This frame carries every other part of a small indoor balancing robot that often falls over; 5,000 are needed a year. Measured from the axle's middle (x along the axle, y up, z back), it holds six AA cells, up to 14.5 mm across, along x at 15 mm pitch from y = −18, between 0.4 mm contact plates backed at x = ±28.2, two of which, at y = −18 and 57 on the −x side, come in through the floor from behind, one with a spring 6 mm across and 6.1 mm long on it, and are soldered to the board; a circuit board at z = 9.6 on #2-56 screws at x = ±15, y = −23 and 62, with the pins of a two-row socket standing 1.4 mm out toward the cells at x = 24.5, y = 21.5 to 69.7, and motor wires soldered in at x = ±5.5, y = ±3.4; and in front a 59 × 91 mm cover centred at y = 19.5, with 3.6 mm tabs at x = 0 and ±22.5 and a 10.4 mm latch on top. Two 10 × 12 mm gearmotors lie at y = 0, z = 16.5, front plates at x = ±30.7, where 1.4 mm gearbox plates slotted at y = ±8.7 hang and react 0.21 N m each; M3 bumper screws enter at x = ±40.5, at 7.5 mm pitch down from y = 62.

So many seats and hooks in one part, 5,000 times a year, call for injection moulding, and ABS takes the falls. I shape it for a mould without slides: the box is widest at z = −5, where the mould parts, and its walls lean in by 0.6 degrees both ways.

Top and bottom walls are 1.5 mm thick. The floor is 3 mm, so that nut pockets can sink in and still leave 1.2 mm under the board. Troughs of 7.4 mm radius cradle the cells, and T-shaped posts leave slots down which the contacts slide. The cover drops into a rebate with 0.15 mm of play a side.

The motor walls stand 12.2 mm apart, and crush ribs take up the remaining play. Hooks with a 1.36 mm throat and a 15 degree slope wedge the 1.4 mm gearbox plates tight. Rails at the sides carry six screw slots each, with pockets that keep M3 nuts from turning.

CAD program (FreeCAD, mm):

```python
"""Chassis."""

import math
import FreeCAD as App
import Part
from FreeCAD import Vector

SIDES = (-1, 1)
DRAFT = 0.6  # the least, on the deep walls of the mouldings
LEAN = math.tan(math.radians(DRAFT))
SHUT_OFF = 3  # the taper of slots, where one half of a mould shuts on the other
SHUT_LEAN = math.tan(math.radians(SHUT_OFF))
LEAD_IN = 0.3
PLAY = 0.2  # behind stops, for the scatter of two mouldings
CRUSH, CRUSH_H, CRUSH_W = 0.04, 0.4, 1.2  # crush ribs: how far they stand into what they hold, and their section
CATCH_SLOPE = math.tan(math.radians(15))  # the hooks draw the gearbox plates tight, and friction locks them
M3_CLEAR = 3.2
NO2_CLEAR = 2.3
NO2_POCKET = 4.9
MODULE = 0.5
GEAR_TEETH = 49
PINION_TEETH = 17
CENTRES = MODULE * (GEAR_TEETH + PINION_TEETH) / 2
PLATE = 1.4
HOOK_Y = 8.7
HOOK_T = 1.6
HOOK_OUT = 3.1
HOOK_Z = (-8.2, -4.2)
HOOK_TIP = -9.6
MOTOR_W = 12
MOTOR_H = 10
GEARHEAD_L = 9
HEAD_PLATE = 0.8
MID_PLATE_Z = -5.6
BOX_W, BOX_H, BOX_MID, FACE_Z, RIM_Z, FLOOR_Z = 61.4, 93.6, 19.5, 9.6, -9.2, 6.6
BOX_X, BOX_TOP, BOX_BOTTOM = BOX_W / 2, BOX_MID + BOX_H / 2, BOX_MID - BOX_H / 2
WALL, BAY_W, BAY_H, LEDGE_Z = 1.5, 56.7, 90.6, -7.7  # inside
CELLS = 6
CELL_PITCH = 15
TROUGH_R = 7.4
CELL_Y = [BOX_MID + CELL_PITCH * (k - (CELLS - 1) / 2) for k in range(CELLS)]
DIVIDER_Y = [y + CELL_PITCH / 2 for y in CELL_Y[:-1]]
CRADLE_X, CRADLE_Z, RIB_T = (10, 18.9), 2.5, 1.2
POST_X, POST_W, POST_Z = (25.85, 27.15), 6.4, -6
WINDOW_L, WINDOW_W, END_WINDOW_W = 35.4, 4, 3  # the end windows keep a wall beside the nut pockets
FLOOR_HOLE_X = (5, 15)
SCREW_SPAN = 85
NUT_FLOOR_Z = 8.4
SCREW_Y = [BOX_MID + s * SCREW_SPAN / 2 for s in SIDES]
CHANNEL_W, CHANNEL_DEPTH = 6.4, 1.7  # under the socket's pins
SOLDER_ROOM_D, PIN_WAY = 5.4, 6.8  # openings in the floor under solder joints
RAIL_X, RAIL_IN, RAIL_Z, RAIL_BOTTOM, RAIL_PITCH, RAIL_SLOTS = 40.5, 33.6, 5, 20.3, 7.5, 6
RAIL_Y = [SCREW_Y[1] - RAIL_PITCH * k for k in range(RAIL_SLOTS)]
NUT_POCKET_W, NUT_POCKET_T, NUT_POCKET_Z = 5.8, 2.8, -3.25  # for ISO 4032 M3 nuts
LUG_H, LUG_HOLE_X = 6.6, 35.6
EAR_X, EAR_Y, EAR_AF, EAR_FLOOR = 24.7, 70, 8.8, 2
LATCH_BOX_W, LATCH_BOX_TOP, CATCH_Z, CATCH_H = 14.4, 74.6, -3.4, 1.3
TAB_X, TAB_SLOT_W, TAB_SLOT_DEPTH, TAB_SLOT_R = (-22.5, 0, 22.5), 6, 2.5, 1.2  # the slots as they leave the floor
SEAT_WALL_Y, SEAT_WALL_IN, SEAT_WALL_TOP, SEAT_LEDGE_Y, SEAT_WALL_BACK = (6.1, 8.1), 20, 18, 4.8, 0.2
LID_W = 59
LID_H = 91
LID_PLAY = 0.15
LATCH_TAB_W = 5.4
CONTACT_T = 0.4
CONTACT_R = 6.5
CONTACT_X = 28.2
SPRING_D = 6
SPRING_FREE = 6.1
TAB_WAY = (CONTACT_T + SPRING_FREE + 0.6, SPRING_D + 1)  # the opening in the chassis floor that passes a single contact with its spring free
PI_HOLES = 49
SOCKET_AT = (PI_HOLES / 2, 45.6)


def line(a, b):
    return Part.LineSegment(a, b).toShape()


def drafted(outline, z0, z1, draft=DRAFT):
    """The outline drawn from z0 to z1, up or down, its walls leaning in by the draft.

    Its corners are (x, y) or, if rounded, (x, y, radius). Sharp hollow corners become cones as the walls recede."""
    inset = abs(z1 - z0) * math.tan(math.radians(draft))
    if sum(a[0] * b[1] - b[0] * a[1] for a, b in zip(outline, outline[1:] + outline[:1])) < 0:
        outline = outline[::-1]
    points = [Vector(p[0], p[1], 0) for p in outline]
    faces, rims, corners = [], ([], []), []
    for k, at in enumerate(points):
        u = (at - points[k - 1]).normalize()
        v = (points[(k + 1) % len(points)] - at).normalize()
        turn = math.atan2(u.x * v.y - u.y * v.x, u.dot(v))
        side = math.copysign(1, turn)
        inward = Vector(-u.y - v.y, u.x + v.x, 0) * (1 / (1 + u.dot(v)))
        r = outline[k][2] if len(outline[k]) > 2 else 0
        radii = (r, r - inset) if r else (0, inset if turn < 0 else 0)
        ends = []
        for z, depth, radius in zip((z0, z1), (0, inset), radii):
            tip = at + inward * depth + Vector(0, 0, z)
            back = radius * math.tan(abs(turn) / 2)
            start, end = tip - u * back, tip + v * back
            arcs = []
            if radius:
                centre = start + Vector(-u.y, u.x, 0) * (side * radius)
                middle = centre - inward * (side * radius * math.cos(turn / 2))
                arcs.append(Part.Arc(start, middle, end).toShape())
            ends.append((start, end, arcs))
        if radii[1]:
            faces.append(line(ends[0][0], ends[1][0]).revolve(centre, Vector(0, 0, side), math.degrees(abs(turn))))
        corners.append(ends)
    for k, ends in enumerate(corners):
        a0, a1 = corners[k - 1][0][1], corners[k - 1][1][1]
        b0, b1 = ends[0][0], ends[1][0]
        rims[0].extend([line(a0, b0)] + ends[0][2])
        rims[1].extend([line(a1, b1)] + ends[1][2])
        faces.append(Part.Face(Part.makePolygon([a0, b0, b1, a1, a0])))
    faces += [Part.Face(Part.Wire(rim)) for rim in rims]
    return Part.Solid(Part.Shell(faces))


def patch(x0, x1, y0, y1):
    """A rectangle between two x and two y."""
    return [(x0, y0), (x1, y0), (x1, y1), (x0, y1)]


def rectangle(x, y, w, h):
    """A rectangle about its centre."""
    return patch(x - w / 2, x + w / 2, y - h / 2, y + h / 2)


def both_sides(half):
    """An outline from its right half, drawn from bottom to top."""
    return half + [(-p[0], *p[1:]) for p in half[::-1]]


def block(x0, x1, y0, y1, z0, z1):
    return Part.makeBox(abs(x1 - x0), abs(y1 - y0), abs(z1 - z0), Vector(min(x0, x1), min(y0, y1), min(z0, z1)))


def across(profile, reach):
    """A profile in x and z, extruded by reach both ways along y."""
    points = [Vector(x, -reach, z) for x, z in profile]
    return Part.Face(Part.makePolygon(points + points[:1])).extrude(Vector(0, 2 * reach, 0))


def moved(shape, x, y, angle):
    """A copy turned about z, then moved to x and y."""
    place = App.Placement(Vector(x, y, 0), App.Rotation(Vector(0, 0, 1), angle))
    return shape.transformed(place.toMatrix())


def polar(r, angle, centre=(0, 0)):
    return centre[0] + r * math.cos(math.radians(angle)), centre[1] + r * math.sin(math.radians(angle))


def hexagon(x, y, af, rotation=0):
    """A hexagon by its width across flats, with a corner on +x before its rotation."""
    return [polar(af / 2 / math.cos(math.pi / 6), rotation + 60 * k, (x, y)) for k in range(6)]


def notch(width, reach, length):
    """A round-ended screw slot on the x axis, from x = 0 to length. Its sides and ends open toward z = reach, so that its blade can shut off on them."""
    r, way = width / 2, math.copysign(1, reach)
    y, z = polar(r, -SHUT_OFF)
    mouth = y + abs(reach - way * z) * SHUT_LEAN
    x = -2 * length
    a, b = Vector(x, y, way * z), Vector(x, -y, way * z)
    c, d = Vector(x, -mouth, reach), Vector(x, mouth, reach)
    arc = Part.Arc(a, Vector(x, 0, -way * r), b).toShape()
    slot = Part.Face(Part.Wire([arc, line(b, c), line(c, d), line(d, a)])).extrude(Vector(4 * length, 0, 0))
    levels = (-way * width, reach + way)
    ends = [(-way * z * SHUT_LEAN, z) for z in levels] + [(length + way * z * SHUT_LEAN, z) for z in levels[::-1]]
    return slot.common(across(ends, width))


def crush_rib(z0, z1):
    """A pointed rib along z, whose crest stands by CRUSH past x = 0, and falls away in a lead-in at z1."""
    knee = z1 - math.copysign(2 * LEAD_IN, z1 - z0)
    sections = []
    for z, back in ((z0, 0), (knee, 0), (z1, CRUSH_H * 0.75)):
        x = CRUSH - back
        crest = Vector(x, 0, z)
        sections.append(Part.makePolygon([crest, Vector(x - CRUSH_H, CRUSH_W / 2, z), Vector(x - CRUSH_H, -CRUSH_W / 2, z), crest]))
    return Part.makeLoft(sections, True, True)


def rail_notches():
    """The screw slots in the outer walls of rails and lugs, open toward the cover."""
    reach, deep = -RAIL_Z - 0.1, WALL + 0.15
    in_rail, in_lug = notch(M3_CLEAR, reach, deep + 0.1), notch(M3_CLEAR, reach, (LUG_H - NUT_POCKET_T) / 2 + 0.3)
    slots = [moved(in_rail, s * (RAIL_X - deep), y, 90 - 90 * s) for s in SIDES for y in RAIL_Y]
    lug_y = BOX_BOTTOM + LUG_H / 2
    return slots + [moved(in_lug, s * LUG_HOLE_X, lug_y + w * (NUT_POCKET_T / 2 - 0.2), 90 * w) for s in SIDES for w in SIDES]


def tab_slots():
    """The three slots in the bottom wall, which taper toward the cover's tabs."""
    slots = []
    for x in TAB_X:
        mouth = [(*p, TAB_SLOT_R) for p in rectangle(x, BOX_BOTTOM, TAB_SLOT_W, 2 * TAB_SLOT_DEPTH)]
        slots.append(drafted(mouth, FACE_Z, LEDGE_Z - 0.1, SHUT_OFF))
    return slots


def floor_holes():
    """The grid of #2 screw holes between the cells; the row beside the motors has none."""
    return [(s * x, y) for s in SIDES for x in FLOOR_HOLE_X for y in (*SCREW_Y, DIVIDER_Y[0], *DIVIDER_Y[2:])]


def window(y, width, z0, z1):
    """A round-ended window across the floor."""
    r = width / 2
    x = WINDOW_L / 2 - r
    a, b, c, d = Vector(x, y - r, z0), Vector(x, y + r, z0), Vector(-x, y + r, z0), Vector(-x, y - r, z0)
    right = Part.Arc(a, Vector(x + r, y, z0), b).toShape()
    left = Part.Arc(c, Vector(-x - r, y, z0), d).toShape()
    return Part.Face(Part.Wire([right, line(b, c), left, line(d, a)])).extrude(Vector(0, 0, z1 - z0))


# Box, with the gussets under the rails and the two bottom lugs
gusset = [(BOX_X, RAIL_BOTTOM), (RAIL_X, RAIL_BOTTOM), (RAIL_X, RAIL_BOTTOM + WALL), (BOX_X, RAIL_BOTTOM + WALL), (BOX_X, BOX_TOP)]
plan = both_sides([(BOX_X, BOX_BOTTOM)] + gusset)
lugged = both_sides([(RAIL_X, BOX_BOTTOM), (RAIL_X, BOX_BOTTOM + LUG_H), (BOX_X, BOX_BOTTOM + LUG_H)] + gusset)
chassis = drafted(plan, -RAIL_Z, RIM_Z).fuse(drafted(lugged, -RAIL_Z, FACE_Z)).removeSplitter()
slopes = []
for s in SIDES:
    for z, tip in ((FACE_Z, RAIL_Z), (RIM_Z, -RAIL_Z)):
        slopes.append(across([(s * BOX_X, z), (s * RAIL_X, tip), (s * RAIL_X, z)], BOX_H))
chassis = chassis.cut(slopes)

# Side rails on three webs, with M3 nut pockets
web_x, web_y = BOX_X - 1, (RAIL_BOTTOM + BOX_TOP - WALL) / 2
rail = [
    (web_x, RAIL_BOTTOM), (RAIL_X, RAIL_BOTTOM), (RAIL_X, BOX_TOP), (web_x, BOX_TOP),
    (web_x, BOX_TOP - WALL), (RAIL_IN, BOX_TOP - WALL), (RAIL_IN, web_y + WALL), (web_x, web_y + WALL),
    (web_x, web_y), (RAIL_IN, web_y), (RAIL_IN, RAIL_BOTTOM + WALL), (web_x, RAIL_BOTTOM + WALL),
]
chassis = chassis.fuse([drafted([(s * x, y) for x, y in rail], -RAIL_Z, RAIL_Z) for s in SIDES]).removeSplitter()
pocket_x = RAIL_X - WALL + (RAIL_Z - NUT_POCKET_Z) * LEAN
pockets = [drafted(rectangle(s * (pocket_x - NUT_POCKET_T / 2), y, NUT_POCKET_T, NUT_POCKET_W), RAIL_Z, NUT_POCKET_Z) for s in SIDES for y in RAIL_Y]
chassis = chassis.cut(pockets)
lug_pockets = [drafted(rectangle(s * LUG_HOLE_X, BOX_BOTTOM + LUG_H / 2, NUT_POCKET_W + 0.1, NUT_POCKET_T), FACE_Z, NUT_POCKET_Z) for s in SIDES]
chassis = chassis.cut(lug_pockets)
tip_room = notch(M3_CLEAR + 0.2, RAIL_Z + 0.1, RAIL_X - RAIL_IN - NUT_POCKET_T)
chassis = chassis.cut([moved(tip_room, s * (RAIL_IN - 0.1), y, 90 - 90 * s) for s in SIDES for y in RAIL_Y])
chassis = chassis.cut(rail_notches())

# Top ears with hexagonal nut pockets, and the box that the latch snaps into
top = []
for s in SIDES:
    crown = [polar(EAR_AF / 2 / math.cos(math.pi / 6), angle, (s * EAR_X, EAR_Y)) for angle in (30, 90, 150)]
    foot = [(s * EAR_X - EAR_AF / 2, BOX_TOP - 1), (s * EAR_X + EAR_AF / 2, BOX_TOP - 1)]
    top.append(drafted(foot + crown, -RAIL_Z, RAIL_Z))
latch_in = LATCH_BOX_W / 2 - WALL
latch_box = both_sides([(latch_in, LATCH_BOX_TOP - WALL), (latch_in, BOX_TOP - 1), (LATCH_BOX_W / 2, BOX_TOP - 1), (LATCH_BOX_W / 2, LATCH_BOX_TOP)])
top.append(drafted(latch_box, -RAIL_Z, RAIL_Z))
chassis = chassis.fuse(top).removeSplitter()
catch_y = LATCH_BOX_TOP - WALL - CATCH_H
catches = [block(s * (LATCH_TAB_W / 2 + 0.4), s * (LATCH_BOX_W / 2 - 1), catch_y, LATCH_BOX_TOP - 1, -RAIL_Z, CATCH_Z) for s in SIDES]
chassis = chassis.fuse(catches).removeSplitter()
chassis = chassis.cut([drafted(hexagon(s * EAR_X, EAR_Y, NUT_POCKET_W, 90), -RAIL_Z, RAIL_Z - EAR_FLOOR) for s in SIDES])
chassis = chassis.cut([Part.makeCylinder(M3_CLEAR / 2, EAR_FLOOR + 1, Vector(s * EAR_X, EAR_Y, RAIL_Z - EAR_FLOOR - 1)) for s in SIDES])

# Cell bay and the rebate for the cover
lid_x, lid_y = LID_W / 2 + LID_PLAY, LID_H / 2 + LID_PLAY
rebate = both_sides([(lid_x, BOX_MID - lid_y, 1), (lid_x, BOX_MID + lid_y, 1), (LATCH_BOX_W / 2, BOX_MID + lid_y), (LATCH_BOX_W / 2, BOX_TOP + 1)])
chassis = chassis.cut(drafted(rebate, RIM_Z, LEDGE_Z))
chassis = chassis.cut(drafted(rectangle(0, BOX_MID, BAY_W, BAY_H), LEDGE_Z, FLOOR_Z))

# Cradles, dividers and the six troughs
wall_x = BAY_W / 2 + 0.5
cradles = [drafted(rectangle(s * x, BOX_MID, RIB_T, BAY_H + 0.6), FLOOR_Z, CRADLE_Z) for s in SIDES for x in CRADLE_X]
chassis = chassis.fuse(cradles).removeSplitter()
trough_x = POST_X[0] - 0.1
chassis = chassis.cut([Part.makeCylinder(TROUGH_R, 2 * trough_x, Vector(-trough_x, y, 0), Vector(1, 0, 0)) for y in CELL_Y])
dividers = []
for s in SIDES:
    for y in DIVIDER_Y:
        dividers.append(drafted(patch(s * CRADLE_X[1], s * wall_x, y - RIB_T / 2, y + RIB_T / 2), FLOOR_Z, CRADLE_Z + 0.4))
chassis = chassis.fuse(dividers).removeSplitter()

# T-shaped posts, behind which the contacts slide down the end walls
posts = []
for s in SIDES:
    for y in DIVIDER_Y[(s + 1) // 2::2]:
        post = [
            (s * POST_X[0], y - POST_W / 2), (s * POST_X[1], y - POST_W / 2), (s * POST_X[1], y - WALL / 2), (s * wall_x, y - WALL / 2),
            (s * wall_x, y + WALL / 2), (s * POST_X[1], y + WALL / 2), (s * POST_X[1], y + POST_W / 2), (s * POST_X[0], y + POST_W / 2),
        ]
        posts.append(drafted(post, FLOOR_Z, POST_Z))
    for w in SIDES:
        post = patch(s * POST_X[0], s * POST_X[1], BOX_MID + w * (CELLS * CELL_PITCH - POST_W) / 2, BOX_MID + w * (BAY_H / 2 + 0.5))
        posts.append(drafted(post, FLOOR_Z, POST_Z))
chassis = chassis.fuse(posts).removeSplitter()

# Openings in the floor: windows, screw holes over nut pockets, room for solder joints, ways in for the single contacts
open_z = FLOOR_Z - 0.6
openings = []
for rows, width in ((CELL_Y[1:-1], WINDOW_W), ((CELL_Y[0], CELL_Y[-1]), END_WINDOW_W)):
    openings += [window(y, width, open_z, FACE_Z) for y in rows]
openings += [Part.makeCylinder(NO2_CLEAR / 2, FACE_Z - open_z, Vector(x, y, open_z)) for x, y in floor_holes()]
openings += [Part.makeCylinder(SOLDER_ROOM_D / 2, FACE_Z - open_z, Vector(s * FLOOR_HOLE_X[0], DIVIDER_Y[1], open_z)) for s in SIDES]
for y in CELL_Y[3:]:
    openings.append(block(SOCKET_AT[0] - CHANNEL_W / 2 - 0.1, POST_X[0] + 0.4, y - PIN_WAY / 2, y + PIN_WAY / 2, open_z, FACE_Z))
for y in (CELL_Y[0], CELL_Y[-1]):
    openings.append(block(-CONTACT_X, -POST_X[1], y - CONTACT_R - 0.15, y + CONTACT_R + 0.15, open_z, FACE_Z))
    openings.append(block(-CONTACT_X, TAB_WAY[0] - CONTACT_X, y - TAB_WAY[1] / 2, y + TAB_WAY[1] / 2, open_z, FACE_Z))
chassis = chassis.cut(openings)
chassis = chassis.cut([drafted(hexagon(x, y, NO2_POCKET), FLOOR_Z - 1, NUT_FLOOR_Z, 0) for x, y in floor_holes()])
channel = patch(SOCKET_AT[0] - CHANNEL_W / 2, SOCKET_AT[0] + CHANNEL_W / 2, BOX_MID, BOX_TOP + 1)
chassis = chassis.cut(drafted(channel, FACE_Z, FACE_Z - CHANNEL_DEPTH, 2))
chassis = chassis.cut(tab_slots())

# Motor seats: two walls with crush ribs at the gearhead's plates, two ledges, and stops behind its corners
seat_end, seat_z = BOX_X - SEAT_WALL_BACK, CENTRES - MOTOR_H / 2
seats, ribs = [], []
for s in SIDES:
    for w in SIDES:
        seats.append(drafted(patch(s * SEAT_WALL_IN, s * seat_end, w * SEAT_WALL_Y[0], w * SEAT_WALL_Y[1]), FACE_Z, SEAT_WALL_TOP))
        seats.append(block(s * (SEAT_WALL_IN + 0.1), s * (seat_end - 0.1), w * SEAT_LEDGE_Y, w * (SEAT_WALL_Y[0] + 1), FACE_Z, seat_z))
        seats.append(block(s * (SEAT_WALL_IN + 0.1), s * (BOX_X - GEARHEAD_L - PLAY), w * SEAT_LEDGE_Y, w * (SEAT_WALL_Y[0] + 1), seat_z, seat_z + 1))
        for z in (MID_PLATE_Z, -GEARHEAD_L):
            ribs.append(moved(crush_rib(seat_z, CENTRES), s * (BOX_X + z + HEAD_PLATE / 2), w * MOTOR_W / 2, -90 * w))
chassis = chassis.fuse(seats).removeSplitter()
chassis = chassis.fuse(ribs).removeSplitter()

# Hooks, whose sloped tips wedge the gearbox housings against the wall
hooks = []
for s in SIDES:
    for w in SIDES:
        y0, y1 = w * HOOK_Y - HOOK_T / 2, w * HOOK_Y + HOOK_T / 2
        stem = patch(s * (BOX_X - 0.5), s * (BOX_X + HOOK_OUT), y0, y1)
        tip = patch(s * (BOX_W + PLATE) / 2, s * (BOX_X + HOOK_OUT), y0, y1)
        hooks += [drafted(stem, -RAIL_Z, HOOK_Z[0]), drafted(stem, -RAIL_Z, HOOK_Z[1]), drafted(tip, -RAIL_Z, HOOK_TIP)]
chassis = chassis.fuse(hooks).removeSplitter()
throat = BOX_X + PLATE - CRUSH
throats = []
for s in SIDES:
    profile = [(s * BOX_X, HOOK_Z[0]), (s * throat, HOOK_Z[0]), (s * (throat + (HOOK_Z[0] - HOOK_TIP) * CATCH_SLOPE), HOOK_TIP), (s * BOX_X, HOOK_TIP)]
    throats.append(across(profile, HOOK_Y + HOOK_T))
chassis = chassis.cut(throats).removeSplitter()

result = chassis
Part.show(result)
```
